Join a fixed rotor arm to the side wall of a drone's body: the arm is a carbon tube, 22 mm outside and 20 mm inside, whose motor lifts with up to 69 N at 465 mm from the wall, and an 8 mm cable runs through it into the body. Taking the point where the arm's axis meets the wall as datum, the wall's face is 6 degrees off square to the axis, with its top leaning toward the motor, and has a 14 mm cable hole and four 6.2 mm holes at 19 mm to each side and 9.5 mm above and below, in line with the arm, with a plate tapped M4 behind them. The tube's end has a notch in its top, 4.1 mm wide and 4.5 mm deep, and a 3.3 mm hole 16 mm from the end; another arm's root is bolted on 30 mm lower, which leaves 15 mm below the axis, and 1,000 joints a year are needed for wet, dusty work.

Thrust bends this joint with 69 N x 0.465 m = 32 N m. The flange is 52 x 29 mm, as tall as the arm below allows. Its lower screws lie 24 mm from its top edge, so each takes about 32 / 0.024 / 2 = 670 N. The screw holes are 6 mm, for steel sleeves that keep the load from tightening the screws off the plastic. The arm's pull still reaches each lower screw through the plastic seat under its head, 9.4 mm across, at 670 N / 41 mm² = 16 MPa.

Flange and sleeve are one PA6-GF30 moulding, drawn along the arm. The sleeve is about 28 mm across and holds 40 mm of tube. At its root the stress is 31.7 N m / 1,330 mm³ = 24 MPa. A gusset on each side runs out to the flange's ends.

The bore leaves room for adhesive, and four small ribs centre the tube. A 4 mm key on the floor fits the notch and sets the motor upright. A 3.3 mm hole is drilled through the top for a rivet that backs the bond. The cable passes through a 14 mm hole in the floor.

CAD program (build123d, mm):

```python
"""Upper arm socket."""

import math
from build123d import *

DIHEDRAL = 5  # the arm's rise toward its motor, in degrees
TUBE_D = 22
SOCKET_D, SOCKET_RIBS, CABLE_HOLE = 22.2, 22.06, 14  # bonded sockets at their floor and between their ribs, and the way for the arm's cable
TUBE_KEY = 4
RIVET_IN = 16
RIVET_Z = 14
RIVET_HOLE = 3.3
DRAFT = 1
FINE_DRAFT = 0.6
SLEEVE_D = 27.5
LIMITER_D = 6
ROOT_BASE = 4.5
ROOT_BOLTS = [(y, z) for y in (-19, 19) for z in (-9.5, 9.5)]
ROOT_GRIP = 5.2
ROOT_SEAT = 9.4
SIDE_FLANGE, SIDE_FLOOR, SIDE_MOUTH = (52, 29), 5, 45
CUT = Mode.SUBTRACT
OVER = Rot(180, 0, 0)


def tan(degrees):
    return math.tan(math.radians(degrees))


def oblong(x0, x1, y0, y1, r=0):
    return [(x0, y0, r), (x1, y0, r), (x1, y1, r), (x0, y1, r)]


def centred(w, h, r=0, x=0, y=0):
    return oblong(x - w / 2, x + w / 2, y - h / 2, y + h / 2, r)


def moved_in(corners, insets, ease):
    """The corners with each side moved in by its inset; radii follow by ease."""
    out = []
    for k, (x, y, r) in enumerate(corners):
        before, after = corners[k - 1], corners[(k + 1) % len(corners)]
        u, v = Vector(x - before[0], y - before[1]).normalized(), Vector(after[0] - x, after[1] - y).normalized()
        turn = u.cross(v).Z
        shift = (v * insets[k - 1] - u * insets[k]) / turn
        out.append((x + shift.X, y + shift.Y, r and max(r - math.copysign(1, turn) * ease, 0.4)))
    return out


def outline(corners, z=0, inset=0):
    """A closed wire of straights and arcs at height z."""
    corners = moved_in(corners, [inset] * len(corners), inset)
    points, n = [Vector(x, y, z) for x, y, _ in corners], len(corners)
    sides = [points[(k + 1) % n] - points[k] for k in range(n)]
    turns = [sides[k - 1].get_angle(sides[k]) for k in range(n)]
    wanted = [corners[k][2] * tan(turns[k] / 2) for k in range(n)]
    room = [min(1, 0.98 * sides[k].length / max(wanted[k] + wanted[(k + 1) % n], 1e-9)) for k in range(n)]
    back = [wanted[k] * min(room[k - 1], room[k]) for k in range(n)]
    edges = []
    for k, p in enumerate(points):
        u, v = sides[k - 1].normalized(), sides[k].normalized()
        if back[k]:
            edges.append(Edge.make_tangent_arc(p - u * back[k], u, p + v * back[k]))
        edges.append(Edge.make_line(p + v * back[k], points[(k + 1) % n] - v * back[(k + 1) % n]))
    return Wire(edges)


def skin(*wires):
    return Solid.make_loft(list(wires), ruled=True)


def slab(corners, z0, z1, draft=DRAFT, inset=0):
    """The outline drawn from z0 to z1, narrowing by its draft."""
    if not draft:
        return Solid.extrude(Face(outline(corners, z0, inset)), (0, 0, z1 - z0))
    return skin(outline(corners, z0, inset), outline(corners, z1, inset + abs(z1 - z0) * tan(draft)))


def peg(x, y, d, z0, z1, draft=DRAFT):
    """A round of diameter d at z0, narrowing toward z1."""
    plane, h = Plane((x, y, z0), z_dir=(0, 0, z1 - z0)), abs(z1 - z0)
    return Solid.make_cone(d / 2, d / 2 - h * tan(draft), h, plane) if draft else Solid.make_cylinder(d / 2, h, plane)


def rod(x, y, d, z0, z1):
    return peg(x, y, d, z0, z1, 0)


def brick(x0, x1, y0, y1, z0, z1):
    return Solid.make_box(x1 - x0, y1 - y0, z1 - z0, Plane((x0, y0, z0)))


def drilled(holes):
    """Cutters for holes (mouth, way, diameter, depth) that are drilled in a jig."""
    return [Solid.make_cylinder(d / 2, depth + 1, Plane(Vector(at) - Vector(way).normalized(), z_dir=way)) for at, way, d, depth in holes]


RIVET_SIDES = [1] * 6 + [-1] * 2  # for each of the drone's eight arms: key and rivet on top (1) or underneath (-1); this socket takes the fifth value
WEDGES = [DIHEDRAL + DRAFT] * 6 + [DRAFT] * 2  # between an arm's axis and its wall's normal
FLIPS = [Location(), OVER]


def tube_key(d, floor, s, size):
    """The key at the top of a socket's floor; the socket runs along z, and opens toward s."""
    return slab(centred(size, 3, y=d / 2), floor, floor + s * size)


def socket_bore(floor, mouth, through, beyond=1):
    """A bonded socket for an arm tube along x, with its key, four crush ribs that centre the tube, and the way for its cable."""
    s = math.copysign(1, mouth - floor)
    rib = skin(*(outline(oblong(SOCKET_RIBS / 2, SOCKET_D, -half, half), z) for half, z in ((0.7, floor), (0.3, mouth - 2 * s))))
    bore = peg(0, 0, SOCKET_D, floor, mouth + s * beyond, -0.5).cut(tube_key(TUBE_D, floor, s, TUBE_KEY), *(Rot(0, 0, 45 + 90 * k) * rib for k in range(4)))
    return Plane.YZ * bore.fuse(peg(0, 0, CABLE_HOLE, floor, through))


def behind_wall(x, wedge):
    """All that lies behind a root wall whose face crosses the arm's axis at x."""
    return Pos(x, 0, 0) * Rot(0, wedge, 0) * brick(-100, 0, -150, 150, -150, 150)


def bolt_seats(x, y0, wedge):
    return [Plane.YZ * peg(y0 + y, z, ROOT_SEAT, x + z * tan(wedge) + ROOT_GRIP, x + z * tan(wedge) + 1, -3) for y, z in ROOT_BOLTS]


def bolt_holes(x, y0):
    return [Plane.YZ * rod(y0 + y, z, LIMITER_D, x - 4, x + 8) for y, z in ROOT_BOLTS]


def side_socket_holes(side):
    return [((SIDE_FLOOR + RIVET_IN, 0, side * RIVET_Z), (0, 0, -side), RIVET_HOLE, 4)]


def side_socket_bore(side, beyond=1):
    return FLIPS[side < 0] * socket_bore(SIDE_FLOOR, SIDE_MOUTH, -4, beyond)


def side_socket_moulding(wedge, side):
    with BuildPart() as socket:
        add(Plane.YZ * slab(centred(*SIDE_FLANGE, 4), -3, 8) & behind_wall(ROOT_BASE, wedge))
        add([Plane.YZ * peg(0, 0, SLEEVE_D + 0.8, -3, SIDE_MOUTH, FINE_DRAFT), *bolt_seats(0, 0, wedge)])
        add(Plane.YZ * skin(outline(centred(SIDE_FLANGE[0] - 1, 3), 1), outline(centred(SLEEVE_D - 2, 2.2), SIDE_MOUTH - 8)))  # gussets
        add([behind_wall(0, wedge), side_socket_bore(side), *bolt_holes(0, 0)], mode=CUT)
    return socket.part


wedge = WEDGES[4]
side = RIVET_SIDES[4]

with BuildPart() as socket:
    add(side_socket_moulding(wedge, side))
    add(drilled(side_socket_holes(side)), mode=CUT)

result = socket.part
```
